Datum: elbow axis is x, forearm points to −y, z is up.
- Joins a robot's elbow drive to its forearm and carries three wrist motors.
- Elbow reducer: face x −175, pilot 272 mm, 24 M10 on a 304 circle, 10 mm dowel at (y 0, z 152); its 332 mm case lies outside, its inner end reaches x −125.
- Elbow motor, coaxial: face x −92, pilot 114.3, four M12 on a 200 circle, body 176 square toward +x.
- Forearm: face y −130, centre z 240, pilot 190, sixteen M10 on a 226 circle, 10 mm dowel at (x −43.2, z 344.4).
- Wrist motors, 130 square: face y 70, centres (x ±68.6, z 304.3) and (0, 170), pilot 110, four M8 on a 145 circle each.
- Greased gears up to 150 mm across turn about the forearm's axis.
- End buffers at radius 190, x −196 meet it 76.5° ahead of upright and 33.5° behind.
- Hose post: M8 stud 12 long, foot at (−122, 24, 374), pointing along (−5, 6, 6).
- Peak torque 10 kN m. 300 a year.

Two drives cross at right angles here, 240 mm apart. A single casting holds both sets of seats in line, where a bolted pair would add a joint under 10 kN m. I use sand-cast ductile iron with boxed cores and 1.2° of draft.

- A drum of 364 mm takes the elbow drive. Reducer and motor sit on opposite sides of one floor, 30 mm thick at the motor's pad, which leaves depth for the M12 threads.
- A neck flows from the drum into the gear head, whose walls are 14 mm. The head closes round the gears and keeps their grease in.
- The forearm's face has an O-ring groove.
- Two stop lugs reach over the reducer's case, 4 mm clear of it. Each sees 10 / 0.19 = 53 kN, 25 mm beyond the drum's edge at x −171, which bends the smaller one to about 44 MPa. A rim joins them.
- Raised pads limit machining to the joint faces.

The model, in build123d:

```python
"""Elbow housing."""

import math
from typing import NamedTuple
from build123d import *

PITCH = {3: 0.5, 4: 0.7, 5: 0.8, 6: 1, 8: 1.25, 10: 1.5, 12: 1.75, 16: 2}  # ISO 261, coarse
LEAD_IN = 0.8  # chamfer at the mouth of each seat
EDGE_BREAK, CAST_BREAK = 0.5, 1  # chamfer on holes that lie open to the hand; what facing leaves of the bevel that is cast round a machined pad
PRESS = 0.012  # the bores of wrist gears 4 and 5 are ground so much under size
PINION_PLAY = 0.03  # pinions slide onto the keyed shafts of their motors (F7 on h6), so no press loads a motor's bearings or encoder
DOWEL = {6: 16, 8: 20, 10: 30, 16: 40}  # ISO 8734 m6: length by diameter
DOWEL_FIT = 0.02
TOOLING_D, TOOLING_SINK = 9, (16, 7)  # holes that bolt a casting to the machine's table; a drilled sink for the head
DRILL_POINT = 118


class Holes(NamedTuple):
    """Like holes in one face; the plane's z points out of the metal."""
    plane: Plane
    points: list
    d: float
    depth: float
    pitch: float = 0  # tapped if given
    head: tuple = (0, 0)  # counterbore: diameter, depth
    blind: bool = False
    reamed: bool = False
    broken: tuple = (0, 0)  # chamfers: at the mouth, at the far end


class Reducer(NamedTuple):
    """Two-stage cycloidal unit with main bearings and lip seal. Its output face lies on z = 0; depths go down from there."""
    ratio: int
    rated: int  # N m
    kg: float
    out_r: float
    out_depth: float
    spigot_r: float
    bore_r: float
    case_r: float
    flange: tuple  # depths of the case flange's two faces
    pilot_r: float
    length: float
    case_m: int
    case_points: list
    out_m: int
    out_points: list
    case_pin: tuple  # the dowels that clock case and output: diameter, point
    out_pin: tuple

    @property
    def core_r(self):
        """Where the carrier turns in the case."""
        return 0.84 * self.pilot_r


class Motor(NamedTuple):
    """AC servo with brake and absolute encoder. Its flange face lies on z = 0, the shaft points to +z, the sockets to +y."""
    side: float
    flange: float
    body: float
    cap_r: float
    length: float
    socket_at: float
    pilot_r: float
    bolt_r: float
    bolt_m: int
    shaft_r: float
    shaft: float
    key: tuple  # width, length
    rotor_r: float


class Spur(NamedTuple):
    """Spur gear about z with a tooth and the keyway on +x."""
    module: float
    teeth: int
    face: tuple  # from, to
    blank: list  # (r, z)
    bore: float
    key: int = 0
    tight: float = 0  # the bore is ground so much under size, for a pressed seat; negative for one that slides
    slip: float = 0  # but over size for this length at its rear, where a floating bearing slides


def polar(r, angle):
    return r * math.cos(math.radians(angle)), r * math.sin(math.radians(angle))


def ring(r, count, start=0.0):
    return [polar(r, start + 360 * k / count) for k in range(count)]


def arcs(r, groups, each, step, start):
    """Holes in groups round a circle; start is the middle of the first group."""
    return [polar(r, start + 360 * g / groups + step * (k - (each - 1) / 2)) for g in range(groups) for k in range(each)]


def face(way, at, about=(0, 0, 0)):
    """The plane that looks along way at that coordinate; on upright faces its y is the piece's z."""
    k, sign = "XYZ".index(way[1]), 1 if way[0] == "+" else -1
    origin, normal = list(about), [0, 0, 0]
    origin[k], normal[k] = at, sign
    return Plane(tuple(origin), ((0, sign, 0), (-sign, 0, 0), (1, 0, 0))[k], tuple(normal))


def ports(plane, points, depth):
    """A grease inlet and its drain, M10 x 1, spot-faced."""
    return Holes(plane, points, 10, depth, 1, (16, 1))


def tapped(plane, points, m, depth, pitch=0, blind=True):
    return Holes(plane, points, m, depth, pitch or PITCH[m], blind=blind)


def reamed(plane, points, d, depth, blind=True):
    return Holes(plane, points, d, depth, blind=blind, reamed=True)


def dowel_holes(plane, points, d, pressed, depth=0, blind=True):
    """Each takes half its pin, unless a depth is given."""
    return reamed(plane, points, round(d + DOWEL_FIT * (-1 if pressed else 1), 2), depth or DOWEL[d] / 2 + 1, blind)


def dowel_hole(plane, pin, pressed=False, through=0):
    return dowel_holes(plane, [pin[1]], pin[0], pressed, through, not through)


def broken(holes, both=False, size=EDGE_BREAK):
    """Holes that lie open to the hand, at their mouths or at both ends."""
    return holes._replace(broken=(size, size * both))


ELBOW_RISE = 240
DOWN, UP = 80, 120  # forearm, from square to the lower arm
OVERRUN = 1.5  # from the end of a range to its buffer
AXIS_4 = (0, 0, ELBOW_RISE)  # in the elbow housing
GROOVE = (4, 2.3)
MAIN_MOTOR = Motor(176, 20, 245, 50, 283, 170, 57.15, 100, 12, 17.5, 79, (10, 56), 55)  # 180 frame: 114.3 pilot, 200 circle
WRIST_MOTOR = Motor(130, 12, 172, 42, 208, 125, 55, 72.5, 8, 11, 55, (6, 36), 38)  # 130 frame: 110 pilot, 145 circle
REDUCER_3 = Reducer(161, 4000, 40, 118, 36, 50, 29, 166, (27, 60), 136, 110, 10, ring(152, 24, 7.5), 12, arcs(96, 3, 6, 15, 90), (10, polar(152, 90)), (10, polar(96, 270)))
OUTPUT_3 = face("-X", -235)
CLIP_M = 8
STUD_BOSS_R = 11
LINK_DRAFT = 1.2
SPOT_FACE = (50, 2)  # a head that drill() treats apart; this housing has none
MOTOR_PAD = 5
BUFFER_3_X = -196
BUFFER_3_ANGLES = (158, -155)
DRUM_R, DRUM_POCKET_R, DRUM_FACE, DRUM_FLOOR, MOTOR_3_X, POCKET_ROOF = 182, 166, OUTPUT_3.origin.X + REDUCER_3.flange[1], -122, -92, 98
DRUM_BACK = DRUM_FACE + 4
NECK_BLEND, NECK_STEP, NECK_ANGLES = 14, 11, (60, 45, 30, 15, 0, -15)  # into the head; between the rows; forward from up
NECK = [  # radii of the neck that flows out of the drum, row by row from its face
    (182, 182, 182, 182, 182, 182), (182, 182, 183, 183, 183, 183), (182, 183, 185, 186, 187, 185), (182, 185, 189, 193, 196, 192),
    (183, 188, 197, 210, 220, 208), (184, 191, 210, 236, 248, 228), (184, 193, 222, 250, 258, 236), (184, 194, 226, 252, 260, 236),
]
NECK_FRONT = [(-200, -200), (-60, -200), (-16, -60, 300), (48, 85, 200), (112, 180), (112, 300), (-200, 300)]
NECK_ROOM, NECK_ROOM_Y = [(-138, 150, 4), (-40, 134), (-40, 240), (-105, 240), (-115, 176), (-138, 162, 4)], (-62, 42)
MOTOR_ROOM = [(-200, 190), (-88, 190, 10), (-88, 78, 10), (200, 78), (200, 300), (-200, 300)]  # behind the head
HEAD_REAR = [141, 145, 160, 179, 157, 142, 135, 131, 131, 138, 152, 143, 140]  # radius at each 15 degrees from the top
HEAD_SECTIONS = [(-65, 1), (-5, 0.82), (60, 0.42), (122, 0)]  # place along the forearm, share of the rear outline
HEAD_WALL, GEAR_ROOM_4 = 14, (-46, 92)
ROOT_R, ROOT_FACE, ROOT_BORE_R, ROOT_SEAL_R, MOTOR_FACE = 125, 130, 95, 100.5, -70
HEAD_FRONT_R = ROOT_R - 3
HEAD_PAD, HEAD_PAD_AT, HEAD_PAD_TOP = (132, 30), 58, 140
ELBOW_LUG, ELBOW_LUG_R = (-214, -150, 170, 24), (208, 200)  # from x, to x, inner radius, degrees of arc
ELBOW_LUG_AT = (90 + BUFFER_3_ANGLES[0] - DOWN - OVERRUN - ELBOW_LUG[3] / 2, 90 + BUFFER_3_ANGLES[1] + UP + OVERRUN + ELBOW_LUG[3] / 2)
ELBOW_RIM = (-196, -168, 171, 180)  # joins the lugs: from x, to x, inner and outer radius
POST_FOOT, POST = Plane((-122, 24, 374), (-6, 46, -51), (-5, 6, 6)), (13, 120, 12)  # carries the hose's last clip: across flats, length, stud
ROOT_SCREWS = ring(113, 16, 11.25)
ROOT_PIN = (10, polar(113, 112.5))
GREASE_BOSS, GREASE_PORTS = (13, 143), [(25, -40), (25, 40)]  # radius, height; the side pad lies level with them, to rest the casting on
PINION_HUB_R = 18
PINION_FACE = 18
WRIST_PINIONS = {axis: Spur(2, 21, (n - PINION_FACE, n), [(11, 0), (PINION_HUB_R, 0), (PINION_HUB_R, n - PINION_FACE), (23, n - PINION_FACE), (23, n), (11, n)], 22, 6, -PINION_PLAY)
                 for axis, n in ((4, 86), (5, 66), (6, 44))}
WRIST_GEARS = {  # z as along the forearm
    4: Spur(2, 73, (8, 22), [(60, 8), (75, 8), (75, 22), (64, 22), (64, 32), (39, 32), (39, 60), (32, 60), (32, 64), (27.5, 64), (27.5, 24), (60, 24)], 55, 6, PRESS, 12),
    5: Spur(2, 73, (-12, 2), [(17.5, -16), (28, -16), (28, -12), (75, -12), (75, 2), (28, 2), (28, 20), (23, 20), (23, 24), (17.5, 24)], 35, 6, PRESS, 12),
    6: Spur(2, 49, (-34, -20), [(8.5, -42), (PINION_HUB_R, -42), (PINION_HUB_R, -34), (51, -34), (51, -20), (13.5, -20), (13.5, -16), (8.5, -16)], 17, 5),
}
MOTOR_SPREAD = 19 * 360 / WRIST_GEARS[4].teeth  # a whole number of teeth, so that pinion 4 slides through gear 5
MOTOR_ANGLES = {4: 90 + MOTOR_SPREAD / 2, 5: 90 - MOTOR_SPREAD / 2, 6: 270}
MOTOR_POINTS = {k: polar(g.module * (g.teeth + WRIST_PINIONS[k].teeth) / 2, MOTOR_ANGLES[k]) for k, g in WRIST_GEARS.items()}
ELBOW_HOLES = {
    "reducer 3": tapped(face("-X", DRUM_FACE), REDUCER_3.case_points, 10, 20),
    "motor 3": tapped(face("+X", MOTOR_3_X), ring(MAIN_MOTOR.bolt_r, 4, 45), 12, 18),
    "forearm": tapped(face("-Y", -ROOT_FACE, AXIS_4), ROOT_SCREWS, 10, 20),
    "wrist motors": tapped(face("+Y", -MOTOR_FACE, AXIS_4), [(-x + u, y + v) for x, y in MOTOR_POINTS.values() for u, v in ring(WRIST_MOTOR.bolt_r, 4, 45)], 8, 15),
    "grease 3": ports(face("+X", MOTOR_3_X - MOTOR_PAD), [polar(112, a) for a in (180, 270)], MOTOR_3_X - MOTOR_PAD - DRUM_FLOOR),
    "grease 4": ports(face("+X", GREASE_BOSS[1], AXIS_4), GREASE_PORTS, 42),
    "tooling": Holes(face("-X", DRUM_FACE), [polar(152, a) for a in (0, 180, 225, 270, 315)], TOOLING_D, 89, head=TOOLING_SINK),
    "pad": broken(tapped(face("+Z", ELBOW_RISE + HEAD_PAD_TOP), [(x, -HEAD_PAD_AT) for x in (-50, 50)], 8, 10)),
    "side pad": broken(tapped(face("+X", GREASE_BOSS[1], AXIS_4), [(-HEAD_PAD_AT, z) for z in (-50, 50)], 8, 10)),
    "post": tapped(POST_FOOT, [(0, 0)], CLIP_M, POST[2] + 2),
    "dowel 3": dowel_hole(face("-X", DRUM_FACE), REDUCER_3.case_pin, pressed=True),
    "root dowel": dowel_hole(face("-Y", -ROOT_FACE, AXIS_4), ROOT_PIN, pressed=True),
}
ADD, CUT, KEEP = Mode.ADD, Mode.SUBTRACT, Mode.INTERSECT
UPWARD = (Align.CENTER, Align.CENTER, Align.MIN)


def outline(points):
    """A closed outline; a third number rounds that corner."""
    area = sum(a[0] * b[1] - b[0] * a[1] for a, b in zip(points, points[1:] + points[:1]))
    with BuildSketch() as sketch:
        Polygon(*[p[:2] for p in (points if area > 0 else points[::-1])], align=None)
        for x, y, *radius in points:
            if radius:
                fillet(sketch.vertices().sort_by_distance((x, y, 0))[0], radius[0])
    return sketch.sketch


def rounded(width, height, radius, at=(0, 0)):
    return outline([(at[0] + sx * width / 2, at[1] + sy * height / 2, radius) for sx, sy in ((-1, -1), (1, -1), (1, 1), (-1, 1))])


def slot(width, a, b):
    """A round-ended slot between two centres."""
    with BuildSketch() as sketch:
        SlotCenterPoint(((a[0] + b[0]) / 2, (a[1] + b[1]) / 2), b, width)
    return sketch.sketch


def sector(r0, r1, a0, a1):
    with BuildSketch() as sketch:
        with BuildLine():
            inner, outer = (CenterArc((0, 0), r, a0, a1 - a0) for r in (r0, r1))
            Line(inner @ 0, outer @ 0)
            Line(inner @ 1, outer @ 1)
        make_face()
    return sketch.sketch


def prism(sketch, plane, z0, z1, mode=ADD, taper=0):
    return extrude(plane.offset(z0) * sketch, z1 - z0, dir=plane.z_dir, taper=taper, mode=mode)


def drafted(sketch, plane, z0, z1, parting, mode=ADD, angle=LINK_DRAFT):
    """A prism that has the sketch's size at the parting, and narrows away from it."""
    middle, halves = plane.offset(parting), []
    for side, height in ((1, z1 - parting), (-1, parting - z0)):
        if height:
            with BuildPart() as half:
                extrude(middle * sketch, height, dir=side * plane.z_dir)
                draft(half.faces().filter_by(middle, reverse=True), Plane(middle.origin, z_dir=side * plane.z_dir), angle)
            halves.append(half.part)
    add(halves, mode=mode)


def turn(profile, plane=Plane.XY, mode=ADD):
    """Revolves (r, z) points, or a sketch of them, about the plane's z."""
    sketch = outline(profile) if isinstance(profile, list) else profile
    return revolve(plane.location * (Plane.XZ * sketch), Axis(plane.origin, plane.z_dir), mode=mode)


def disc(plane, r, z0, z1, mode=ADD, points=((0, 0),)):
    with Locations(plane.offset(min(z0, z1))), Locations(*points):
        Cylinder(r, abs(z1 - z0), align=UPWARD, mode=mode)


def blend(casting, r=5, above=-math.inf):
    """Rounds the corners where the last feature meets the casting."""
    fillet([e for e in casting.edges(Select.NEW) if e.center().Z > above], r)


def rim(r, z, stock, way=1):
    """The bevelled rim of a machined face that looks along that way of z: (r, z) on the flank, then on the face."""
    return [(r, z - way * CAST_BREAK), (r - CAST_BREAK - stock, z + way * stock)]


def seat(plane, r, depth):
    """A machined bore with its lead-in."""
    turn([(0, 0), (r + LEAD_IN, 0), (r, -LEAD_IN), (r, -depth), (0, -depth)], plane, CUT)


def groove(plane, r):
    """An O-ring's groove in a face."""
    turn([(r - GROOVE[0] / 2, 0), (r + GROOVE[0] / 2, 0), (r + GROOVE[0] / 2, -GROOVE[1]), (r - GROOVE[0] / 2, -GROOVE[1])], plane, CUT)


def tap_drill(holes):
    return round(holes.d - holes.pitch + 0.01, 1)


def drilled_depth(holes):
    """Blind threads are drilled three pitches deeper."""
    return holes.depth + holes.blind * 3 * holes.pitch


def drill(*patterns):
    tools = []
    for holes in patterns:
        r, (head_d, head_depth) = holes.d / 2, holes.head
        cone = (head_d / 2 - r) / math.tan(math.radians(DRILL_POINT / 2)) * (holes.head == TOOLING_SINK)
        (near, far), wide = holes.broken, head_d / 2 or r
        mouth = [(0, 0), (wide + near, 0)] + [(wide, -near)] * bool(near) + [(wide, -head_depth), (r, -head_depth - cone)] * bool(head_d)
        if holes.head == SPOT_FACE:
            mouth[-1:] = [(r + near, -head_depth), (r, -head_depth - near)]
        pilot = tap_drill(holes) / 2
        end = [(pilot, -holes.depth), (pilot, -drilled_depth(holes))] if holes.blind and holes.pitch else []
        tool = turn(mouth + [(r, far - holes.depth)] * bool(far) + [(r + far, -holes.depth)] + end + [(0, -drilled_depth(holes) if end else -holes.depth)], mode=Mode.PRIVATE)
        tools += [holes.plane.location * Pos(point) * tool for point in holes.points]
    if tools:
        add(tools, mode=CUT)


ACROSS = face("+X", 0)  # sketches on it are (y, z), and grow along x
FRONT = face("-Y", 0)  # sketches on it are (x, z), and grow along -y


def head_section(at, share, inset=0):
    radii = [HEAD_FRONT_R + (r - HEAD_FRONT_R) * share - inset for r in HEAD_REAR + HEAD_REAR[-2:0:-1]]
    points = [Vector(*polar(r, 270 - 15 * k)) for k, r in enumerate(radii[12:] + radii[:12])]
    return face("-Y", -at, AXIS_4) * Face(Wire([Edge.make_spline(points, periodic=True, parameters=list(range(25)))]))


def neck_section(row, x):
    """The drum swells by its draft toward x = 0, where the mould parts."""
    radii, swell = dict(zip(NECK_ANGLES, NECK[row])), (-DRUM_BACK - abs(x)) * math.tan(math.radians(LINK_DRAFT))
    points = [Vector(*polar(radii.get(a, DRUM_R) + swell - 1, 90 + a)) for a in range(-180, 180, 15)]
    return face("+X", x) * Face(Wire([Edge.make_spline(points, periodic=True, parameters=list(range(25)))]))


def elbow_housing_casting(stock=0):
    fore = face("-Y", 0, AXIS_4)
    with BuildPart() as elbow:
        rows = [neck_section(row, DRUM_BACK + row * NECK_STEP) for row in range(len(NECK))]
        loft(rows)
        loft([rows[-1], neck_section(-1, 0), neck_section(-1, 140)], ruled=True)
        prism(outline(NECK_FRONT), FRONT, -250, 250, KEEP)
        loft([head_section(*section) for section in HEAD_SECTIONS])
        fillet(elbow.edges(Select.NEW).sort_by(Axis.X)[0], NECK_BLEND)
        prism(outline(MOTOR_ROOM), FRONT, -250, HEAD_SECTIONS[0][0], CUT)
        disc(fore, ROOT_R + 2, ROOT_FACE + stock, 250, CUT)
        with BuildPart(mode=CUT):  # pocket of motor 3
            turn([(0, MOTOR_3_X - MOTOR_PAD), (DRUM_POCKET_R, MOTOR_3_X - MOTOR_PAD, 5), (DRUM_POCKET_R + 6, 200), (0, 200)], ACROSS)
            prism(rounded(500, 500, 20, (0, POCKET_ROOF - 250)), ACROSS, -200, 200, KEEP)
        # machined pads
        turn([(0, DRUM_FACE - stock), *rim(REDUCER_3.case_r, DRUM_FACE, stock, -1)[::-1], (REDUCER_3.case_r + 0.5, DRUM_FACE + 10), (0, DRUM_FACE + 10)], ACROSS)
        prism(rounded(MAIN_MOTOR.side - 4, MAIN_MOTOR.side - 4, 12), ACROSS, MOTOR_3_X - 10, MOTOR_3_X + stock)
        turn([(0, HEAD_SECTIONS[-1][0] - 2), (ROOT_R, HEAD_SECTIONS[-1][0] - 2), *rim(ROOT_R, ROOT_FACE, stock), (0, ROOT_FACE + stock)], fore)
        for point in MOTOR_POINTS.values():
            prism(rounded(WRIST_MOTOR.side - 2, WRIST_MOTOR.side - 2, 16, point), fore, MOTOR_FACE - stock, MOTOR_FACE + 10)
        prism(slot(HEAD_PAD[1], *[(s * (HEAD_PAD[0] - HEAD_PAD[1]) / 2, -HEAD_PAD_AT) for s in (-1, 1)]), Plane.XY, ELBOW_RISE + 105, ELBOW_RISE + HEAD_PAD_TOP)
        blend(elbow)
        drafted(slot(HEAD_PAD[1] + 2, *[(-HEAD_PAD_AT, ELBOW_RISE + s * (HEAD_PAD[0] - HEAD_PAD[1]) / 2) for s in (-1, 1)]), ACROSS, 95, GREASE_BOSS[1], 95)
        for y, z in GREASE_PORTS:
            turn([(0, 110), (GREASE_BOSS[0] + 1, 110), GREASE_BOSS, (0, GREASE_BOSS[1])], face("+X", 0, (0, y, ELBOW_RISE + z)))
        disc(POST_FOOT, STUD_BOSS_R, -30, 0)
        # the stop lugs and the rim between them
        x0, x1, inner, arc = ELBOW_LUG
        for outer, angle in zip(ELBOW_LUG_R, ELBOW_LUG_AT):
            with BuildPart() as lug:
                prism(sector(inner, outer, angle - arc / 2, angle + arc / 2), ACROSS, x0 - stock, x1)
                draft(lug.faces().filter_by(ACROSS, reverse=True), face("-X", BUFFER_3_X), LINK_DRAFT)
                chamfer(lug.faces().sort_by(Axis.X)[0].edges(), CAST_BREAK + stock)
        drafted(sector(*ELBOW_RIM[2:], *ELBOW_LUG_AT[::-1]), ACROSS, *ELBOW_RIM[:2], ELBOW_RIM[1])
        # gear room
        with BuildPart(mode=CUT):
            loft([head_section(*section, HEAD_WALL) for section in HEAD_SECTIONS])
            disc(fore, 300, *GEAR_ROOM_4, KEEP)
        prism(outline(NECK_ROOM), FRONT, -NECK_ROOM_Y[1], -NECK_ROOM_Y[0], CUT)
        disc(fore, ROOT_BORE_R - stock, GEAR_ROOM_4[1] - 1, ROOT_FACE + stock, CUT)
        disc(fore, WRIST_MOTOR.pilot_r - stock, MOTOR_FACE - stock, GEAR_ROOM_4[0] + 1, CUT, list(MOTOR_POINTS.values()))
        disc(ACROSS, REDUCER_3.pilot_r - stock, DRUM_FACE - stock, DRUM_FLOOR, CUT)
        disc(ACROSS, MAIN_MOTOR.pilot_r - stock, DRUM_FLOOR - 8, MOTOR_3_X + stock, CUT)
    return elbow.part


with BuildPart() as elbow:
    add(elbow_housing_casting())
    seat(face("-X", DRUM_FACE), REDUCER_3.pilot_r, 10)
    seat(face("+X", MOTOR_3_X), MAIN_MOTOR.pilot_r, 10)
    seat(face("-Y", -ROOT_FACE, AXIS_4), ROOT_BORE_R, 10)
    groove(face("-Y", -ROOT_FACE, AXIS_4), ROOT_SEAL_R)
    for x, y in MOTOR_POINTS.values():
        seat(face("+Y", -MOTOR_FACE, (x, 0, ELBOW_RISE + y)), WRIST_MOTOR.pilot_r, 10)
    drill(*ELBOW_HOLES.values())

result = elbow.part
```
